On each end of a toy gear motor's shaft, two identical hubs sit face to face; they turn a crank disc and serve as the drum for a rubber band. The shaft is 5.4 mm with flats 3.6 mm apart and 5.9 mm long, ending at a shoulder, and a screw in its end must clamp the pair. With the shaft's axis as datum and X square to its flats, two keys of 2.5 x 4 mm pass through at X ±5, and a fastener's spread legs lie against the disc's back from Y 9 to 11. The band, 0.8 mm thick, has to turn a 2 mm axle about seven times per turn. Stall torque is 78 N mm; children push the hubs on by hand; 80,000 are needed a year.

Two hubs of 3 mm plywood make 6 mm on flats of 5.9 mm. They stand 0.1 mm past the shaft's end, so the screw clamps wood against the shoulder and not its own head on the shaft. Laser cutting gives the small bore details without tooling.

Seven turns of the axle need a drum about 60 mm round. A 20 mm circle with flats 15 mm apart gives that, and the flats leave 1.5 mm to the fastener's legs, which a full circle would hit.

A bore tight all round would be hard for a child to push on. It therefore has 0.1 mm of play, and only four small nibs, 3.5 mm apart across the shaft's flats, are crushed. The key slots bow inward by 0.2 mm a side, so that they grip at mid-length and are open at the corners. At stall each key carries 78 / 10 = 8 N.

CAD program (CadQuery, mm):

```python
"""Crank hub."""

import cadquery as cq

PLY = 2.5
THICK_PLY = 3  # two hubs of it fill the shaft's flats
GRIP = 0.1  # slots are this much tighter than what they hold: twice what the sheet's thickness may stray
FLARE = 0.3  # crush-fit slots open by this much toward their corners
HUB_D, HUB_FLATS = 20, 15
HUB_PLAY, NIB_R, NIB_PITCH = 0.1, 0.5, 2.2  # the bore slides on the shaft, and only four nibs on its flats are crushed
KEY_PITCH = 10
KEY_STEM_W = 4  # in the hubs; the wider head stops on the outer hub
OUTPUT_D = 5.4
OUTPUT_FLATS = 3.6


def crush_slot(length, width):
    """A slot for a tenon of that size; its sides bow in, so that they bite the tenon."""
    x, y = (length + FLARE) / 2, (width + FLARE) / 2
    bow = (FLARE + GRIP) / 2
    return (
        cq.Workplane("XY")
        .moveTo(x, y)
        .threePointArc((0, y - bow), (-x, y))
        .threePointArc((-x + bow, 0), (-x, -y))
        .threePointArc((0, -y + bow), (x, -y))
        .threePointArc((x - bow, 0), (x, y))
        .close()
        .extrude(THICK_PLY / 2, both=True)
    )


def two_flats(d, flats):
    """A cylinder with flats on its +Y and -Y sides."""
    return (
        cq.Workplane("XY")
        .circle(d / 2)
        .extrude(THICK_PLY / 2, both=True)
        .intersect(cq.Workplane("XY").box(d + 1, flats, THICK_PLY))
    )


# Mates the TT motor's shaft: 5.4 with flats 3.6 apart
bore = two_flats(OUTPUT_D + HUB_PLAY, OUTPUT_FLATS + HUB_PLAY).rotate((0, 0, 0), (0, 0, 1), 90)
nibs = (
    cq.Workplane("XY")
    .rarray(OUTPUT_FLATS - GRIP + 2 * NIB_R, NIB_PITCH, 2, 2)
    .circle(NIB_R)
    .extrude(THICK_PLY / 2, both=True)
)
key_slot = crush_slot(PLY, KEY_STEM_W)

hub = (
    two_flats(HUB_D, HUB_FLATS)
    .cut(bore)
    .union(nibs)
    .cut(key_slot.translate((-KEY_PITCH / 2, 0, 0)))
    .cut(key_slot.translate((KEY_PITCH / 2, 0, 0)))
)

result = hub
```
